Signal cable exit in the wall of a motor's rear cover. Heights are measured from the cover's flat outer face, outward positive.
- The exit is a notch in the cover's edge, 8.25 mm wide at the open edge and, by its draft, 7.85 mm at the closed end. With the cover closed it is 7.7 mm long, up to the rubber gasket that lies between cover and housing. The wall is about 3.1 mm thick in the middle of the notch and curves inward to about 3.4 mm at its sides.
- Behind the wall a gap 13 mm wide and 7 mm deep is free.
- Cable: round, 5.8 mm, leaving square to the face, then bending over toward the motor's front. It is bonded into the part.
- The part must keep drips and dust out, protect the jacket from the metal edge, and not pull out with the cable.
- It is laid in the notch before the cover goes on.
- Oil mist is likely; 20,000 a year.

Oil mist points to nitrile rubber. The part is moulded in two halves round a pin that forms the cable's hole.

Since the notch is open at one edge, the grommet can have a flange on both sides of the wall and still slide in. Its waist is 8.4 mm wide and 8 mm long, so the notch squeezes it across by 0.15 mm at the open edge and 0.55 mm at the closed end, and closing the cover by 0.3 mm the other way. That seals it without glue at the metal.

Outside, a flange 11.4 mm wide and 1.2 mm thick covers the notch's two side edges. Inside, a heel of the same width starts 4 mm below the face, behind the wall, and stops the part from being drawn out.

The hole is 5.5 mm for a 5.8 mm cable, so it grips all round. A round collar, 7.9 mm across, rises 6 mm and steadies the cable where it bends. Two grooves, 0.7 mm wide and 0.25 mm deep, let the collar give a little.

The model, in FreeCAD:

```python
"""Grommet."""

import FreeCAD as App
import Part
from FreeCAD import Vector

SIDE = 60
GROMMET_L, GROMMET_H, GROMMET_FLANGE_W, GROMMET_FLANGE_T = 8, 6, 11.4, 1.2
GROMMET_W, GROMMET_HEEL_W, GROMMET_HEEL_Y, GROMMET_SQUEEZE = 8.4, 11.4, 26, 0.3  # its waist lies in the cover's notch and its heel behind it
GROMMET_GROOVES, GROMMET_GROOVE_W, GROMMET_GROOVE_D = [2.2, 4], 0.7, 7.4
SIGNAL_D = 5.8
GROMMET_BORE = SIGNAL_D - GROMMET_SQUEEZE


def section(corners):
    """Half section for a revolve about z. A corner is (diameter, z)."""
    points = [Vector(d / 2, 0, z) for d, z in corners]
    return Part.Face(Part.makePolygon(points + points[:1]))


def bore(d, depth, top):
    """A plain hole along -z from top."""
    return Part.makeCylinder(d / 2, depth, top, Vector(0, 0, -1))


heel = GROMMET_HEEL_Y - SIDE / 2
side = [(GROMMET_HEEL_W / 2, heel - GROMMET_FLANGE_T), (GROMMET_HEEL_W / 2, heel), (GROMMET_W / 2, heel + 0.3), (GROMMET_W / 2, 0), (GROMMET_FLANGE_W / 2, 0), (GROMMET_FLANGE_W / 2, GROMMET_FLANGE_T)]
tail = GROMMET_L - 0.1
ribs = [c for z in GROMMET_GROOVES for c in ((tail, z), (GROMMET_GROOVE_D, z), (GROMMET_GROOVE_D, z + GROMMET_GROOVE_W), (tail, z + GROMMET_GROOVE_W))]

outline = [Vector(-GROMMET_L / 2, y, z) for y, z in side + [(-y, z) for y, z in side[::-1]]]
grommet = Part.Face(Part.makePolygon(outline + outline[:1])).extrude(Vector(GROMMET_L, 0, 0))
half = section([(0, 0), (tail, 0), *ribs, (tail, GROMMET_H), (0, GROMMET_H)])
grommet = grommet.fuse(half.revolve(Vector(0, 0, 0), Vector(0, 0, 1), 360)).removeSplitter()
grommet = grommet.cut(bore(GROMMET_BORE, SIDE / 4, Vector(0, 0, GROMMET_H))).removeSplitter()

result = grommet
Part.show(result)
```
